This housing covers the cable half of a connector; sizes are from the middle of its rim. Four M3 screws on 44 × 27 mm enter it by 7.2 mm to hold an insert and bond to its earth on faces 10 mm up, and terminals reach 14.5 mm above these; a spigot of 55.4 × 38.4 mm enters the rim by 2.5 mm, a lip round it presses up with 125 N, and lever hooks 31.1 to 32.6 mm out at both ends pull down on 5 mm rounds centred 7.5 mm up, sinking 0.24 mm past the locked place. It takes a PG16 cable gland that stands 32 mm out and pulls with 100 N, all within 71 mm of height and clear of the lever's ends up to 19 mm, in oil and coolant from −25 to +100 °C; the whole connector may weigh 350 g, and 100,000 are needed a year.

The lever's pull never rests. Each peg carries 63 N at 2.05 mm from the wall, or 63 × 2.05 / 12.3 = 10.5 MPa, under which unfilled nylon would creep at 100 °C. Zinc would creep less but weighs about 2.4 times as much as aluminium. Die-cast A380 also conducts, so the insert's screws bond it to earth.

The roof is 45 mm above the rim, so a gland on it would reach 77 mm. The threaded boss therefore leaves one short side, rising at 18°.

A rebate in the rim takes the spigot with 0.3 mm of play a side, so the castings carry the cable's pull. It is 3.05 mm deep, which leaves 0.55 mm for the lever's dead centre.

Side slides that draw across the width form the pegs, and the ends are crowned by 1.2° to release them. The screw bosses run up to the roof and are tapped 8.5 mm deep. Powder coat keeps coolant off; the threads stay bare for earth.

The model, in build123d:

```python
"""Hood."""

from functools import cache
from math import atan2, cos, degrees, radians, sin, tan
from build123d import *

LENGTH, WIDTH, CORNER = 60, 43, 5
DRAFT_OUT = 1.2
FIXING, M3, M3_CORE = (44, 27), 3, 2.5  # size 6B insert pattern
POST_R = 3
SHOULDER_Z, RIM_Z = 23.5, 28
SPIGOT = (55.6, 38.6, 2.8)
SPIGOT_H = 7
SPIGOT_PLAY, OVERTRAVEL = 0.3, 0.55  # to the hood's rebate, before coating: sideways, and down to the stop
MALE_Z = 38
HOOD_H, HOOD_EDGE, HOOD_ROOF = 45, 3, 2.5
SEAM_Z = 34  # widest line, where the die parts
HOOD_ROWS = [(0, 59.6, WIDTH), (9, 59.6, WIDTH), (10.5, 59.6, 41), (SEAM_Z, LENGTH, WIDTH), (HOOD_H, 59.2, 42.2)]  # height, length, width
HOOD_ROOM, HOOD_DRAFT, HOOD_FILLET = (55.2, 37.4, 2.5), 1.2, 1.6
HOOD_TAP, HOOD_DRILL = 8.5, 10.5  # depths of the M3 holes
PEG_D, PEG_Z, PEG_SPAN = 5, 7.5, 72
NECK_X, NECK_LEAN = -15, 33  # where the cable boss leaves the roof
NECK_FACETS = [25, 78, 90, 108, 158, 180]  # degrees from the top of the boss at which its facets end
BOSS_AT, BOSS_D, BOSS_RISE, BOSS_L = (-36, 0, 38), 28, 18, 9.5
PG_D = 22.5
PG_DRILL = 21.25
PG_TAP_DEPTH, PG_DRILL_DEPTH = 12, 15
BOSS = Plane(BOSS_AT, x_dir=(0, -1, 0), z_dir=(-cos(radians(BOSS_RISE)), 0, sin(radians(BOSS_RISE))))
NECK = Plane((NECK_X, 0, HOOD_H), x_dir=(0, -1, 0), z_dir=(-cos(radians(NECK_LEAN)), 0, sin(radians(NECK_LEAN))))
DOWN = (Align.CENTER, Align.CENTER, Align.MAX)
EARS = GridLocations(*FIXING, 2, 2).local_locations


def outline(*corners):
    """A face through corners (x, y) or (x, y, radius)."""
    with BuildSketch() as face:
        Polygon(*[c[:2] for c in corners], align=None)
        for x, y, radius in (c for c in corners if len(c) == 3):
            fillet(face.vertices().sort_by_distance((x, y, 0))[0], radius)
    return face.sketch if face.face().normal_at().Z > 0 else Sketch([-face.face()])


def turned(*corners):
    """A solid of revolution about z through corners (r, z) or (r, z, radius)."""
    with BuildPart() as body:
        with BuildSketch(Plane.XZ):
            add(outline(*corners))
        revolve(axis=Axis.Z)
    return body.part


def drilled(d, depth, point=118):
    """A drilled hole from z = 0 down, with the drill's point."""
    return turned((0, 0), (d / 2, 0), (d / 2, -depth), (0, -depth - d / 2 / tan(radians(point / 2))))


def corner_posts():
    """Section of the four tapped bosses, each tied slantwise into its corner of the housing."""
    with BuildSketch() as posts:
        for ear in EARS:
            x, y, _ = ear.position
            with Locations(ear * Rot(0, 0, degrees(atan2(y / abs(y), x / abs(x)))) * Pos(2 * POST_R, 0)):
                SlotCenterToCenter(4 * POST_R, 2 * POST_R)
    return posts.sketch


def hood_plan(length, width):
    """The ends are crowned by the draft of the die's side slides."""
    x, y = length / 2 - width / 2 * tan(radians(DRAFT_OUT)), width / 2
    return outline((length / 2, 0), (x, y, CORNER), (-x, y, CORNER), (-length / 2, 0), (-x, -y, CORNER), (x, -y, CORNER))


@cache
def hood_outside():
    with BuildPart() as hood:
        for z, length, width in HOOD_ROWS:
            with BuildSketch(Plane.XY.offset(z)):
                add(hood_plan(length, width))
        loft(ruled=True)
        fillet(hood.edges().group_by(Axis.Z)[-1], HOOD_EDGE)
        split(bisect_by=NECK, keep=Keep.BOTTOM)
        # The cable boss: each edge of the slanted section runs out into an arc of the round face
        neck = hood.faces().filter_by(NECK)[0].outer_wire()
        angles = sorted({*NECK_FACETS, *(360 - a for a in NECK_FACETS)})
        arcs = [Edge.make_circle(BOSS_D / 2, BOSS, 90 + a, 90 + b) for a, b in zip(angles, angles[1:] + angles[:1])]
        add(Solid.make_loft([neck, Wire(arcs)], ruled=True))
        with Locations(Plane.YZ.shift_origin((0, 0, PEG_Z))):
            Cylinder(PEG_D / 2, PEG_SPAN)
        fillet(hood.edges().filter_by(lambda e: abs(abs(e.center().X) - PEG_SPAN / 2) < 1e-6), 0.4)
    return hood.part


@cache
def hood_room():
    seat, slope = MALE_Z - RIM_Z, tan(radians(HOOD_DRAFT))
    with BuildSketch() as plan:
        RectangleRounded(*HOOD_ROOM)
        offset(amount=-seat * slope)
        add(corner_posts(), mode=Mode.SUBTRACT)
        offset(amount=-HOOD_FILLET)
    with BuildPart() as room:
        for z in (seat, HOOD_H - HOOD_ROOF):
            with BuildSketch(Plane.XY.offset(z)):
                add(plan.sketch)
                offset(amount=HOOD_FILLET - (z - seat) * slope)
        loft(ruled=True)
        fillet(room.edges().group_by(Axis.Z)[-1], 0.8)
        split(bisect_by=BOSS.offset(-BOSS_L), keep=Keep.BOTTOM)
        with BuildSketch(NECK.offset(1.5)), GridLocations(FIXING[1] + WIDTH / 2 - POST_R, 0, 2, 1):  # beside the cable way the wall follows the narrowing boss
            Rectangle(WIDTH / 2, 2 * HOOD_H)
        extrude(amount=BOSS_D, mode=Mode.SUBTRACT)
        with BuildSketch():
            RectangleRounded(*HOOD_ROOM)
        extrude(amount=seat, taper=HOOD_DRAFT)
        with BuildSketch():  # the rebate that takes the base's spigot
            RectangleRounded(*SPIGOT)
            offset(amount=SPIGOT_PLAY - (RIM_Z - SHOULDER_Z) * slope)
        extrude(amount=SHOULDER_Z + SPIGOT_H + OVERTRAVEL - RIM_Z, taper=HOOD_DRAFT)
    return room.part


with BuildPart() as hood:
    add(hood_outside())
    add(hood_room(), mode=Mode.SUBTRACT)
    with Locations(BOSS):
        add(drilled(PG_DRILL, PG_DRILL_DEPTH), mode=Mode.SUBTRACT)
        Cylinder(PG_D / 2, PG_TAP_DEPTH, align=DOWN, mode=Mode.SUBTRACT)
    with Locations(Location((0, 0, MALE_Z - RIM_Z), (180, 0, 0))), GridLocations(*FIXING, 2, 2):
        add(drilled(M3_CORE, HOOD_DRILL), mode=Mode.SUBTRACT)
        Cylinder(M3 / 2, HOOD_TAP, align=DOWN, mode=Mode.SUBTRACT)

result = hood.part
```
